Each large joint of a robot arm is closed by a plastic cap, and the seam must keep out dust and splashes (IP54).

- The housing's rim is a 5 mm wide wall. Seen along the joint's axis, its outside is a circle of 180 mm drawn out 32 mm to one side. The rim is cut on a plane that slants 12° along that long direction.
- Four cap screws cross the rim's plane. Seen along the axis, they stand 58 mm either side of the long centreline, at +58 and −90 mm from the circle's centre.
- Each screw runs in an 8 mm spigot on the cap, which seats on the housing and fixes the gap between cap and rim at 0.8 mm.
- The cap's own edge is 3 mm wide and lies over the outer part of the rim.
- The cap is opened for service.
- Two joints per arm, 600 gaskets a year.

A plastic cap on four screws cannot press hard, so the seal has to be soft. Closed-cell foam 1.2 mm thick is squeezed to the 0.8 mm gap, a third of its thickness, and the spigots stop anyone from crushing it further.

The gasket is cut flat from sheet. Because the seam slants, its outline is stretched in the long direction: 179 mm wide and about 215 mm long, with the screw positions moved out by 1/cos 12°. The band is 4.5 mm wide and stays 0.5 mm inside the rim at the sides, so it does not show. The cap's edge squeezes only its outer 2 to 3 mm; the rest just lies on the rim.

A ring this thin is floppy. Four round ears of 6.8 mm radius carry 8.6 mm holes that slip over the spigots and hold the gasket in place while the cap goes on.

The part in build123d (millimetres):

```python
"""Cap gasket 40."""

from math import cos, radians, sin, tan
from build123d import *

SPIGOT = 4


class Sizes:
    def __init__(self, **sizes):
        self.__dict__.update(sizes)


SEAM_GAP = 1
CAP_SLANT = 12
BOSS_ANGLE = 45
CAP_GASKET = 1.2  # foam under the caps, squeezed to the gap
BEARING_WIDTH = 7
SEAL_WIDTH = 7
WEB = 2
REAR_FLANGE = 6
SHOULDER = 2
ENCODER_RING = 6
RING_STAND_OFF = 0.5
ENCODER_PLATE = 5
POST = 9
BOARD = 1.6
PILLAR = 10
LARGE = Sizes(name="large", tube=30, tube_wall=2, shaft_bore=31, tube_seal=(37, 4), tube_bearing=("6706", 30, 37), rear_bearing=("6808", 40, 52), brake_seat=39.5, hub=35, ring_seat=34.5, ring=56,
              brake_room=27, pillar_circle=106, plate=122, cross=64, heat_pad=(20, 58, -43), board_radius=60, board_bulge=26, power_lead=4, bus_lead=4, motor_lead=6,
              sockets={"plus": (-55, 41), "minus": (-55, -41), "wrists": (-69, 28), "motor": (-71, 0), "bus in": (51, 8), "bus out": (51, -8),
                       "brake": (14, -48), "motor encoder": (9, 39), "output encoder": (9, 49)}, pegs=((-73.3, -10.9), (-73.3, 10.9)), terminals={"plus": 4.3, "minus": 4.3, "wrists": 3.2})


class Joint(Sizes):
    """One size of joint, with the heights of its stack from the output flange up to the cable plate."""

    def __init__(self, **sizes):
        super().__init__(**sizes)
        self.skirt = self.gear + 2
        self.pilot = self.output_circle - 3 * self.screw - (self.screw == 3)
        self.relief = self.spline + 8
        self.z_gear = self.flange - SEAM_GAP
        self.z_ring = self.z_gear + self.flex + self.outer_ring
        self.z_front = self.z_gear + self.gear_length
        self.z_wave = self.z_front - 1 - self.shaft_flange
        self.z_deck = self.z_front + self.front
        self.z_deck_top = self.z_deck + self.deck
        self.z_spigot = self.z_deck + 5
        self.z_bearing = self.z_spigot - WEB - BEARING_WIDTH
        self.z_seal = self.z_bearing - 0.8 - SEAL_WIDTH
        self.z_stack = self.z_spigot + 2 + self.winding
        self.z_stack_top = self.z_stack + self.stack
        self.z_sleeve = self.z_stack_top + self.winding + 2 + SPIGOT
        self.z_brake = self.z_sleeve + REAR_FLANGE
        self.z_plate = self.z_brake + self.kit.brake_room
        self.z_motor_ring = self.z_plate - RING_STAND_OFF - ENCODER_RING
        self.z_output_ring = self.z_plate + ENCODER_PLATE + RING_STAND_OFF
        self.z_tube_end = self.z_output_ring + ENCODER_RING
        self.z_board = self.z_plate + ENCODER_PLATE + POST
        self.z_cable_plate = self.z_board + BOARD + PILLAR
        self.rear_pilot = self.stator - 2 * SHOULDER
        self.cap_spigot = 2 * self.small_screw
        self.brake_circle = self.brake - 2 * self.small_screw - 1


J40 = Joint(size=40, kit=LARGE, radius=90, bulge=32, height=216, wall=5, step=23, step_round=12, seam=171,
            cap_round=10, cap_wall=3, boss_inset=8, ribs=(-18, 8.5, 9), rib_drop=13,
            # SHG-40 strain wave gear and all that lies behind it
            gear=170, gear_length=51, flex=4, outer_ring=26, spline=135, spline_height=17, cup=102, ratio=160, gear_grams=5400,
            screw=6, output_circle=158, spline_circle=122, deck_circle=144, deck_screw=6, deck_dowel=8, screw_lengths=(50, 35, 25), spot_face=13, access=11, notch=14,
            seam_seal=(167, 174), dowel=4, flange=9, front=14, front_diameter=160, deck=10, sleeve=116, rear_circle=108, small_screw=4,
            wave_bore=46, shaft_flange=8, shaft_flange_diameter=72, wave_circle=62, wave_screw=4, front_bearing=("6810", 50, 65), shaft_seal=(55, 70),
            stator=100, air_gap=67, stack=36, winding=7, watts=1500, motor_torque=(5, 12), per_ampere=0.155, motor_grams=(1250, 440),
            brake=94, brake_height=19, brake_torque=8, brake_grams=750, rated=586, peak=841, speed=120)


def cap_screws(j):
    """The four cap screws, where they cross the seam."""
    reach = j.radius - j.boss_inset
    x, y = reach * cos(radians(BOSS_ANGLE)), reach * sin(radians(BOSS_ANGLE))
    return [Pos(u, v, j.seam + u * tan(radians(CAP_SLANT))) for u in (x, -j.bulge - x) for v in (-y, y)]


j = J40

stretch = 1 / cos(radians(CAP_SLANT))
r, more = j.radius - 0.5, j.radius * (stretch - 1)
ears = [(at.position.X * stretch, at.position.Y) for at in cap_screws(j)]
with BuildPart() as part:
    with BuildSketch():
        with Locations((-j.bulge * stretch / 2, 0)):
            SlotCenterToCenter(j.bulge * stretch + 1.6 * more, 2 * r)
            SlotCenterToCenter(j.bulge * stretch + 1.6 * more, 2 * (r - j.wall + 0.5), mode=Mode.SUBTRACT)
        with Locations(*ears):
            Circle(j.boss_inset - 1.2)
            Circle(j.cap_spigot / 2 + 0.3, mode=Mode.SUBTRACT)
    extrude(amount=CAP_GASKET)

result = part.part
```
